Driven wheel of a 9 kg robotic mower; its axle lies 100 mm above the lawn. z = 0 is the face under the nut's 24 mm washer, positive outward.

1. Steel hub: hexagon 22 mm across flats, its corners rounded to 1.5 mm, from z = −14 to −4, then a 17 mm spigot to 0.
2. Cover: a disc 145 mm across, the back of its rim at z = 19.8. Five hooks, 8 mm wide and 72° apart (one at 90°), stand 61.3 to 63.6 mm from the axis; their barbs point inward to 58.7 mm and catch at z = −4.1.
3. Trim ring: 3.4 mm wide at radius 76, foot at z = 21. Six 2.1 mm pegs, one at 0°, are headed over at z = 16.8.
4. Room: radius 105; inward to z = −26, but only to −14 within radius 15.
5. Loads: up to 45 N standing, 7 N m when blocked. It must grip wet grass.
6. 120,000 a year.

Glass-filled polypropylene is tough and indifferent to wet grass, and at 120,000 a year a moulding carries tread, web and all seats in one shot.

For grip there are two rows of 18 spikes on a tread of 90 mm radius. The outer row reaches 100 mm radius, the inner 97 mm, and they are staggered by 10°, so a spike bites every 10° of turn. The mould parts between the rows, and each row draws to its own side.

The web is 4 mm thick, which puts its back just ahead of the hooks' barbs; five windows let them through. Behind it a hexagonal socket, 0.35 mm wider than the hub, takes the torque: 7 N m over six half faces with a 3.7 mm lever is 315 N each, on 5.5 × 9.5 mm, or 6 MPa on average. The pressure rises toward the corners, to 12 MPa there, which the material still bears easily. The spigot passes the web, so the nut clamps on steel. Five ribs behind the web and five in front brace the dish.

The part in CadQuery (millimetres):

```python
"""Drive wheel. Here z is the distance from the mower's middle, positive outward: the brief's z = 0 is z = 178."""

import math
import cadquery as cq

WHEEL_R = 100
WHEEL_Z, TREAD_R, WHEEL_WALL = (158, 200), 90, 4
SPIKES = 18
SPIKE_ROOT = 6.4
SPIKE_TIP = 4.4
WEB_Z, DISH_R = 178, (64, 69)
RING_R, RING_WIDE, RING_PEGS, LAND = 76, 3.4, 6, (83.5, 0.8)  # the raised land round the ring: radius and step
RING_PEG = 2.1
CAP_R, CAP_RIM_R, CAP_T, FORKS = 72.5, 62, 3.2, 5
HOOK_WIDE = 8
SHAFT_SHOULDER = 164
DRIVE_HEX, DRIVE_SPIGOT = 22, 17


def plan(points):
    """A polygon with rounded corners: each point is (x, y) or (x, y, radius)."""
    sketch = cq.Sketch().polygon([p[:2] for p in points + points[:1]])
    for x, y, *r in points:
        if r:
            sketch = sketch.reset().vertices(cq.NearestToPointSelector((x, y, 0))).fillet(r[0])
    return sketch.reset()


def rib(x0, x1, thick, z0, z1, degrees=0.6):
    """A straight rib along x: thick at its root z0, thinner at z1."""
    return (
        cq.Workplane("XY", origin=((x0 + x1) / 2, 0, z0))
        .rect(x1 - x0, thick)
        .extrude(z1 - z0, taper=degrees)
    )


def spike(z0, z1, r=WHEEL_R):
    outline = [(TREAD_R - 2, -SPIKE_ROOT / 2), (r, -SPIKE_TIP / 2, 1), (r, SPIKE_TIP / 2, 1), (TREAD_R - 2, SPIKE_ROOT / 2)]
    return cq.Workplane("XY", origin=(0, 0, z0)).placeSketch(plan(outline)).extrude(z1 - z0, taper=0.6)


def hexagon(flats, z0, z1, degrees):
    """A drafted hexagonal prism with corners on the x axis: flats across at z0, smaller at z1."""
    return (
        cq.Workplane("XY", origin=(0, 0, z0))
        .polygon(6, 2 * flats / math.sqrt(3))
        .extrude(z1 - z0, taper=degrees)
    )


def around(body, angles):
    """Copies of a body, turned about z."""
    return cq.Workplane("XY").newObject([body.rotate((0, 0, 0), (0, 0, 1), a).val() for a in angles])


def fork_angles(between=False):
    return [270 + 360 / FORKS * (k + between / 2) for k in range(FORKS)]


(z0, z1), w, mid = WHEEL_Z, WHEEL_WALL, sum(WHEEL_Z) / 2
seat = z1 - CAP_T + 1

# half section (r, z)
outside = [
    (TREAD_R - 0.4, z0),
    (TREAD_R, mid),
    (TREAD_R - 0.4, z1 - LAND[1], 2.5),
    (LAND[0], z1 - LAND[1]),
    (LAND[0] - 0.4, z1),
    (CAP_R + 0.4, z1),
    (CAP_R + 0.3, seat),
    (DISH_R[1], seat),
    (DISH_R[0] + 2, WEB_Z, 1.5),
    (DRIVE_SPIGOT / 2 + 0.1, WEB_Z),
]
inside = [
    (DRIVE_SPIGOT / 2 + 0.1, WEB_Z - w),
    (DISH_R[0] + 1.4 + w, WEB_Z - w, 3),
    (DISH_R[1] - 0.5 + w, seat - 3),
    (CAP_R + 5.6, seat - 3),
    (CAP_R + 7.6, z1 - w),
    (TREAD_R - w - 0.4, z1 - w, 2),
    (TREAD_R - w + 0.4, z0),
]
wheel = cq.Workplane("XZ").placeSketch(plan(outside + inside)).revolve(360, (0, 0, 0), (0, 1, 0))

wheel = wheel.union(around(spike(mid, z1 - LAND[1] - 0.4), [360 / SPIKES * k for k in range(SPIKES)]))
wheel = wheel.union(around(spike(mid, z0 + 6, WHEEL_R - 3), [360 / SPIKES * (k + 0.5) for k in range(SPIKES)]))

# hexagon socket for the drive hub, and ribs
spigot = cq.Workplane("XY", origin=(0, 0, z0)).circle(DRIVE_SPIGOT / 2 + 0.1).extrude(z1 - z0)
wheel = (
    wheel.union(hexagon(DRIVE_HEX + 6.4, WEB_Z - w + 0.5, SHAFT_SHOULDER + 0.5, 1))
    .union(around(rib(12, DISH_R[0] + 4, 2, WEB_Z - w + 0.5, SHAFT_SHOULDER + 1.5), fork_angles()))
    .cut(hexagon(DRIVE_HEX + 0.35, SHAFT_SHOULDER, WEB_Z - w, 0.5))
    .cut(spigot)
)

# ridges in front of the web, midway between the hook windows
wheel = wheel.union(around(rib(30, DISH_R[1] - 1, 2.4, WEB_Z - 0.5, WEB_Z + 9, 1.5), fork_angles()))

ring_groove = (
    cq.Workplane("XY", origin=(0, 0, z1 - 1))
    .circle(RING_R + RING_WIDE / 2 + 0.1)
    .circle(RING_R - RING_WIDE / 2 - 0.1)
    .extrude(2)
)
ring_pegs = (
    cq.Workplane("XY", origin=(0, 0, z1))
    .polarArray(RING_R, 0, 360, RING_PEGS)
    .circle((RING_PEG + 0.3) / 2)
    .extrude(-7)
)
hook_window = (
    cq.Workplane("XY", origin=(0, 0, WEB_Z - w - 1))
    .center(CAP_RIM_R - 0.05, 0)
    .rect(5.1, HOOK_WIDE + 0.8)
    .extrude(w + 3)
)
wheel = wheel.cut(ring_groove).cut(ring_pegs).cut(around(hook_window, fork_angles(True)))

result = wheel
```
